- Seals a connector's flange against a battery module's aluminium wall, to IP67, from -40 to 60 °C.
- Flange: has a recess 28.2 mm square and 1.4 mm deep, corners R1.6. Its rim lands on the wall and ends the squeeze.
- Through the middle runs a collar of 19 mm; the wall's cut-out is 19.5 mm.
- Four M4 screws pass through 4.3 mm holes on a 22 mm square into blind holes in the wall. They take only 0.6 N m, so the force to close the gasket must be low.
- Water must not pass at the cut-out or at the screws.
- It should stay on the flange while the socket is handled.
- Yearly need: 50,000.

With weak screws I can't squeeze a full sheet of rubber, which would also have nowhere to go in a closed recess. So the gasket is a web 0.8 mm thick with raised beads only where water could pass.

The beads are 1.8 mm high in a 1.4 mm recess: 0.4 / 1.8 = 22% squeeze, set by the rim and not by the fitter. One, 2 mm wide, surrounds the collar; four narrow ones surround the screw holes. The low web between them leaves room to bulge.

The centre hole is 18.4 mm, so the gasket stretches about 3% over the collar and stays there. Outside it is 27.9 mm square, 0.15 mm clear of the recess on each side.

Silicone stays soft at -40 °C. Compression moulding forms web and beads in one shot, with the flat face as the parting.

CAD program (CadQuery, mm):

```python
"""Gasket."""

import cadquery as cq

PLAY = 0.15  # a side, between mouldings
FLANGE = 30
FLANGE_R = 2.5
SCREW_PITCH, SCREW_HOLE = 22, 4.3  # M4, ISO 273 fine, into blind holes of a panel with a cut-out of 19.5
RIM = 0.9
GASKET_T = 1.8
GASKET_WEB = 0.8
COLLAR_D = 19

side = FLANGE - 2 * (RIM + PLAY)
web = (
    cq.Workplane("YZ")
    .rect(side, side)
    .extrude(GASKET_WEB)
    .edges("|X")
    .fillet(FLANGE_R - RIM)
)

# a bead round each opening, with room beside it to bulge
beads = (
    cq.Workplane("YZ")
    .circle(COLLAR_D / 2 + 1.7)
    .rarray(SCREW_PITCH, SCREW_PITCH, 2, 2)
    .circle(SCREW_HOLE / 2 + 0.7)
    .extrude(GASKET_T)
)

openings = (
    cq.Workplane("YZ")
    .circle(COLLAR_D / 2 - 0.3)  # stretched over the collar
    .rarray(SCREW_PITCH, SCREW_PITCH, 2, 2)
    .circle(SCREW_HOLE / 2)
    .extrude(GASKET_T)
)

result = web.union(beads).cut(openings)
```
